Design the inboard half of a wheel rim for a towed spreader. Measure from the wheel's axis and its middle plane. The outboard half meets this one back to back on that plane, and the two become one rim. A hub flange, 112 mm across, lies against the inboard side of the web and is held by four M10 bolts on a 90 mm circle; the hub's 40 mm tube passes through the centre. The tyre is a 16 x 6.50-8 with an inner tube. Its bead needs a seat 202 mm in diameter and a flange face 68 mm from the middle plane, and the fitter must be able to lever the bead over the rim by hand. The wheel carries 1,800 N, and twice that in ruts. It gets wet and muddy. The maker needs 1,200 a year.

At 1,200 a year a set of press tools is hard to pay for, while spinning needs one mandrel. The dish is therefore spun from 2 mm S235 and then drilled.

Its profile never narrows from the web to the flange, so the shell pulls straight off the mandrel. Corners are rounded at 6 mm on the mandrel side.

The web stays flat to a radius of 61 mm, so the 112 mm hub flange rests on it fully. Its bore is 40.5 mm and the bolt holes are 11 mm. Beyond the web the wall forms a well about 140 mm across. One side of the tyre's bead drops into it while the other is levered over the flange. The wall then climbs to the 202 mm seat.

At the foot of the well the outside corner has an 8 mm radius. Back to back, two such corners form a groove for the seam weld. The clamped faces stay free of paint, so that the bolts don't lose tension as a coat settles.

The part in CadQuery (millimetres):

```python
"""Inner dish. The two dishes are seam-welded round their heels to a one-piece rim."""

import math

import cadquery as cq

THIN = 2
CLEAR = {6: 6.6, 8: 9, 10: 11, 12: 12.5, 14: 14.5}  # bolt holes
BEAD_R = 101
RIM_HALF = 68
RIM_R = 115
WELL_R = 70
WELL_Z = 20
LEDGE_Z = 42
HUB_D = 40
WHEEL_BOLTS = 4
WHEEL_PCD = 90
WHEEL_BOLT_D = 10
SPIN_R = 6  # corner radius on the dish's mandrel

DISH_LINE = [(HUB_D / 2 + 0.25, THIN), (WELL_R - 4, THIN), (WELL_R, WELL_Z), (BEAD_R - THIN, LEDGE_Z), (BEAD_R - THIN, RIM_HALF + THIN), (RIM_R - 4, RIM_HALF + THIN), (RIM_R - 1.5, RIM_HALF + 9)]


def wall_side(line, gap):
    """Points of the rounded line, moved to its right by gap: start, three per bend, end."""
    points = [cq.Vector(*p) for p in line]
    runs = [(b - a).normalized() for a, b in zip(points, points[1:])]

    def beside(point, direction):
        moved = point + direction.cross(cq.Vector(0, 0, 1)) * gap
        return (moved.x, moved.y)

    side = [beside(points[0], runs[0])]
    for corner, u, v in zip(points[1:], runs, runs[1:]):
        half = u.getAngle(v) / 2
        reach = SPIN_R * math.tan(half)
        middle = corner + (v - u).normalized() * (SPIN_R / math.cos(half) - SPIN_R)
        side += [
            beside(corner - u * reach, u),
            beside(middle, (u + v).normalized()),
            beside(corner + v * reach, v),
        ]
    side.append(beside(points[-1], runs[-1]))
    return side


def trace(profile, side):
    for start, middle, end in zip(side[1::3], side[2::3], side[3::3]):
        profile = profile.lineTo(*start).threePointArc(middle, end)
    return profile.lineTo(*side[-1])


def spun(line):
    """A shell of even wall round the z axis."""
    near = wall_side(line, 0)
    far = wall_side(line, THIN)[::-1]
    profile = trace(cq.Workplane("XZ").moveTo(*near[0]), near)
    profile = trace(profile.lineTo(*far[0]), far)
    return profile.close().revolve(360, (0, 0, 0), (0, 1, 0))


wheel_holes = (
    cq.Workplane("XY")
    .polarArray(WHEEL_PCD / 2, 180 / WHEEL_BOLTS, 360, WHEEL_BOLTS)
    .circle(CLEAR[WHEEL_BOLT_D] / 2)
    .extrude(2 * THIN, both=True)
)

result = spun(DISH_LINE).cut(wheel_holes)
```
